Design the pad that quietens the end stop of a robot's shoulder.

- It is glued to the flat end of a round metal stop, 24 mm across, whose rim has a 0.6 mm chamfer.
- A cast aluminium pad on the swinging arm comes toward it along the stop's axis. At the end of working travel that pad is still 10 mm from the stop's end at the nearest edge and 13 mm at the far one, tilted about 8°. It turns square as it moves further in.
- The cushion must not be touched in normal work.
- Load: 22 kN from the drive and the arm's weight together. Above about 30 kN the stop itself folds and is renewed with its cushion.
- The arm's own flat face sweeps past 4 mm from the stop's side.
- Oil, metal dust, indoor temperatures.
- Quantity: 600 a year.

A plain disc does this job. It takes the stop's full 24 mm, so the rim is covered, and until it is pressed it stays 4 mm clear of the arm's face. If the full load squeezes it to 3.4 mm, it spreads to 32 mm across and touches that face. The disc is soft and is then gripped between the stop and the arm's pad, which moves with that face even when the stop folds, so it can only rub the paint.

Thickness comes from the gap. With 10 mm at the nearest edge, 6 mm leaves 4 mm of air at the end of working travel, enough for casting tolerance and a little overshoot.

Spread over 452 mm², 22 kN is 49 MPa. No elastomer this thin works as a spring at that pressure, so the disc is there to take the knock out of a slow touch and to even out the tilted contact. The stop behind it deals with a real run-in.

I choose polyurethane for its toughness and resistance to oil. From 24 mm round bar each piece is one saw cut, and neither face needs machining.

The part in build123d (millimetres):

```python
"""J2 buffer."""

from build123d import *

J2_BUFFER = 6
CRUSH_D = 24


def disc(d, at=(0, 0)):
    return Pos(*at) * Face(Wire.make_circle(d / 2))


with BuildPart() as part:
    extrude(disc(CRUSH_D), J2_BUFFER)

result = part.part
```
